A steel bracket plate is screwed to the side of an upper housing, but a wider housing below it is in the way. Spacers hold the plate off.

Datum: the upper housing's flat side face.

- The plate's back must stand 12 mm from that face.
- Two M6 screws pass through, one above the other, 41 mm apart. Each is tightened to 8 Nm.
- The lower housing stands out 10 mm from the face. Its top is 9 mm below the lower screw's axis.
- The plate carries a 2 kg box of controls that operators lean on, so the joint must stay tight.
- Dry indoor use, in view. Two per machine, 80 a year.

The screw's clamping force passes through this part, so it needs square ends and enough area. A plain ring turned from aluminium bar gives both, and parting and facing set its 12 mm length.

At 8 Nm an M6 screw pulls with about 8 / (0.2 x 0.006) = 6.7 kN. The ring is 14 mm outside with a 6.6 mm bore. Inside its 0.3 mm edge chamfers, each end has 107 mm² of face, so the pressure is 62 MPa. Aluminium 6061-T6 carries that without settling, which keeps the joint tight.

The outside also has to miss the lower housing. Its 7 mm radius leaves 2 mm there. Two separate rings are simpler than one block with two holes, and either fits either screw.

CAD program (CadQuery, mm):

```python
"""Bracket spacer."""

import cadquery as cq

CLEAR = {3: 3.4, 4: 4.5, 5: 5.5, 6: 6.6, 8: 9, 12: 12.2, 16: 16.3, 20: 20.5, 22: 22.3}  # 22.3: the IEC 60947-5-1 panel hole
UPPER_W = 84
BRACKET_Y = -54
SPACER_OUTSIDE = [(14, 0, 0.3), (14, -BRACKET_Y - UPPER_W / 2, 0.3)]

diameter, height, edge = SPACER_OUTSIDE[-1]

result = (
    cq.Workplane("XY")
    .circle(diameter / 2)
    .extrude(height)
    .edges("%CIRCLE")
    .chamfer(edge)
    .faces(">Z")
    .workplane()
    .hole(CLEAR[6])
)
```
